Three places on our lathe need a plate held 12 mm off the surface behind it. I would like one part for all of them.

- The electrical mounting plate in the cabinet: four places, M10 screws, 11 mm holes in the sheets on both sides.
- The bar that carries cables past the belts: two places, M10 screws, 11 mm holes.
- The swinging plate that carries the change gears: one place, an M12 bolt through a curved slot 13 mm wide. The operator loosens and tightens this bolt whenever the gears are changed, to about 30 kN.

That makes seven a machine, or 840 a year. Oil and dust are present at the gears.

The change-gear plate sets the strength, and the other places can use the same piece. I make it a plain ring, 12 mm long, with a 13 mm bore that passes both the M12 bolt and the M10 screws.

The outside is 24 mm. Within its 0.5 mm chamfers that leaves a rim 5 mm wide on either side of the 13 mm slot, about 130 mm² in all. The bolt's 30 kN presses there with 30,000/130 = 230 MPa. Steel C45 takes that each time the gears are changed without shortening.

On an M10 screw the ring can sit 1.5 mm off centre. It still covers the 11 mm holes all round, so nothing has to centre it.

It is turned from bar and parted off. One length and one bore for all seven places also mean that nobody can fit the wrong spacer.

The part in CadQuery (millimetres):

```python
"""Plate spacer."""

import cadquery as cq

SHEET = 2
PLATE_Y = 14


def make_plate_spacer():
    return (
        cq.Workplane("XY")
        .circle(24 / 2)
        .extrude(PLATE_Y - SHEET)
        .edges("%CIRCLE")
        .chamfer(0.5)
        .faces(">Z")
        .workplane()
        .hole(13)
    )


result = make_plate_spacer()
```
